The motor end of an enclosed linear module needs something to hold the ends of its two covers and its sealing strip, while cables pass below to sockets in the end cap. Heights are from the module's underside, depths from the cap's inner face. The part hangs on the cap by four M3 screws at ±45 and ±54 mm from the centre line, height 68.5 mm. The covers' roofs lie at 80 mm, with M3 screws at depth 10 mm, ±46 and ±56 mm; they leave a 64 mm slot, and their sides are 132 mm apart inside. The strip lies at 84 mm, with M3 clamp screws at depth 5 mm, ±23.5 mm. The highest socket body reaches 60 mm, and the motor's back is at depth 20 mm. The load is only the strip's tension and a hand on the covers. Make 300 a year.

With cables and sockets below, there is no room for a foot on the base, so this is a beam carried by the cap alone. It is milled from 6061-T6 bar: simple faces, with threads from two sides.

Its underside is at 62 mm, 2 mm above the highest socket body. From there to the covers' roofs it is 18 mm high, enough for the four M3 threads from the cap to have solid metal round them. Those threads go right through the 15 mm depth, which ends 5 mm short of the motor.

The beam is 127 mm wide, so both cover screws on each side have metal under them and 2.5 mm stays free at either end. A land 63 mm wide fills the slot up to 84 mm. It brings the strip's clamping face level with the covers, so the strip lies flat to its end.

The part in FreeCAD (millimetres):

```python
"""X rear bridge: x from the cap's inner face, z from the screw's axis, which lies 52 above the module's underside."""

import FreeCAD as App
import Part
from FreeCAD import Vector

PITCH = {3: 0.5}
TOP = 32  # top, from the screw's axis
WALL, SKIRT, LIP, OPENING = 3.5, 2.5, 4, 64
CAP_T = 8
CLAMP_X = 13
CLAMP_Y = 23.5
BLOCK_T = 15

width, height = 140, 84
cover_holes = [(18, 46), (18, 56)]
face_holes = [(y, 68.5) for y in (-54, -45, 45, 54)]
beam = 10
axis = height - TOP
inner = width / 2 - SKIRT - WALL


def pair(x, y):
    return [(x, -y), (x, y)]


def mirrored(spots):
    return [spot for x, y in spots for spot in pair(x, y)]


def on_z(z, spots):
    """Places (x, y) on a face at z that looks up."""
    return [Vector(x, y, z) for x, y in spots]


THREAD = {"cover": 7, "clamp": 7.5}


def hole(places, d, depth, way):
    return [Part.makeCylinder(d / 2, depth, place, way) for place in places]


def tapped(places, d, depth, way=Vector(0, 0, -1), blind=True):
    tools = hole(places, d, depth, way)
    if blind:
        tools += hole(places, d - PITCH[d], depth + 2 * PITCH[d], way)
    return tools


half, roof = inner - 0.5, TOP - LIP
rib = (OPENING - 1) / 2
outline = [(-half, beam), (half, beam), (half, roof), (rib, roof), (rib, TOP), (-rib, TOP), (-rib, roof), (-half, roof)]
points = [Vector(0, y, z) for y, z in outline]
block = Part.Face(Part.makePolygon(points + points[:1])).extrude(Vector(BLOCK_T, 0, 0))

block_face_holes = [Vector(0, y, z - axis) for y, z in face_holes]
block_cover_holes = mirrored((x - CAP_T, y) for x, y in cover_holes)
tools = tapped(block_face_holes, 3, BLOCK_T, way=Vector(1, 0, 0), blind=False)
tools += tapped(on_z(roof, block_cover_holes), 3, THREAD["cover"])
tools += tapped(on_z(TOP, pair(CLAMP_X - CAP_T, CLAMP_Y)), 3, THREAD["clamp"])
for tool in tools:
    block = block.cut(tool)

result = block
Part.show(result)
```
